An RF tuning capacitor has 30 half-round plates that turn between 31 fixed ones with only 0.4 mm of air. This shaft carries the turning plates and their current. Distances run from the front end plate's outer face, rearward.

- Bearings: bronze bushes, bore 6 mm; the inner faces of their flanges lie at 10 and 89 mm.
- Plates: 0.6 mm thick, each with a half-round notch of 8.1 mm, at a pitch of 2 mm. The stack's middle is at 49.5 mm.
- Fixed plates leave a hole of radius 8 mm round the shaft.
- Current: about 13 A at 13.56 MHz, taken off by a spring leaf on the front end at −2.5 mm with 3 to 5 N.
- Drive: coupling with a 6 mm bore, 101 to 111.5 mm, and an M4 set screw at 106 mm. Motor torque 0.26 N m at most.
- 120 a year.

What matters most is where each plate stands along the shaft. All 30 seats are therefore grooves turned into one bar, so errors do not add up as they would with spacers. C360 brass turns cleanly and takes solder.

- **Grooves:** 0.7 wide at a pitch of 2, with 0.05 on each side of a plate for solder. They go from 12 down to 8 in diameter, so the plates' notches drop on from the side.
- **Body:** 12 in diameter, which keeps 2 of air to the fixed plates.
- **Shoulders:** at 10.2 and 89. The spring leaf holds the rear one on its bush, so the 0.2 of end play stays at the front and the plates stay centred.
- **Flat:** it starts at 102, under the set screw, and leaves 5.48. Even a round of that size sees only 16 × 260 / (π × 5.48³) = 8 MPa.

Silver plating serves leaf and solder; the journals' running faces are masked.

The part in CadQuery (millimetres):

```python
"""Load rotor shaft."""

import cadquery as cq

END_PLATE_T = 8
LOAD_VANES = (30, 0.4)
VANE_T = 0.6
VANE_PLAY = 0.1
STATOR_L = 83
CAPACITOR_L = STATOR_L + 2 * END_PLATE_T
SHAFT_D, SHAFT_ROOT, JOURNAL_D, JOURNAL_FLAT, SHAFT_END = 12, 8, 5.96, 2.5, CAPACITOR_L + 12
SHAFT_PLAY = 0.2  # all of it at the front: the wiper holds the shaft's shoulder on the rear bush
WIPER_RISE = 2
WIPER_PROUD = 0.5
COUPLING_FROM = CAPACITOR_L + 2
BEARING_T = 2
HUB_FROM, HUB_TO = END_PLATE_T + BEARING_T + SHAFT_PLAY, CAPACITOR_L - END_PLATE_T - BEARING_T
SHAFT_TIP = -WIPER_PROUD - WIPER_RISE


def sleeve(outer, inner, length):
    return cq.Workplane("XY").circle(outer / 2).circle(inner / 2).extrude(length)


def vane_places(vanes):
    """The middles of a rotor's vanes from the front, centred between the end plates."""
    count, air = vanes
    return [CAPACITOR_L / 2 + (k - (count - 1) / 2) * 2 * (VANE_T + air) for k in range(count)]


def vane_grooves(bar, places, d, root):
    """The bar with grooves cut round it."""
    width = VANE_T + VANE_PLAY
    ring = sleeve(d + 2, root, width)
    for z in places:
        bar = bar.cut(ring.translate((0, 0, z - width / 2)))
    return bar


vanes = LOAD_VANES

journal, body = JOURNAL_D / 2, SHAFT_D / 2
shaft = (
    cq.Workplane("XZ")
    .polyline([(0, SHAFT_TIP), (journal - 0.4, SHAFT_TIP), (journal, SHAFT_TIP + 0.4), (journal, HUB_FROM), (body, HUB_FROM), (body, HUB_TO),
               (journal, HUB_TO), (journal, SHAFT_END - 0.4), (journal - 0.4, SHAFT_END), (0, SHAFT_END)])
    .close()
    .revolve(360, (0, 0, 0), (0, 1, 0))
)
shaft = vane_grooves(shaft, vane_places(vanes), SHAFT_D, SHAFT_ROOT)
shaft = shaft.cut(
    cq.Workplane("XY")
    .box(SHAFT_D, SHAFT_D, SHAFT_END, centered=(True, False, False))
    .translate((0, JOURNAL_FLAT, COUPLING_FROM + 1))
)

result = shaft
```
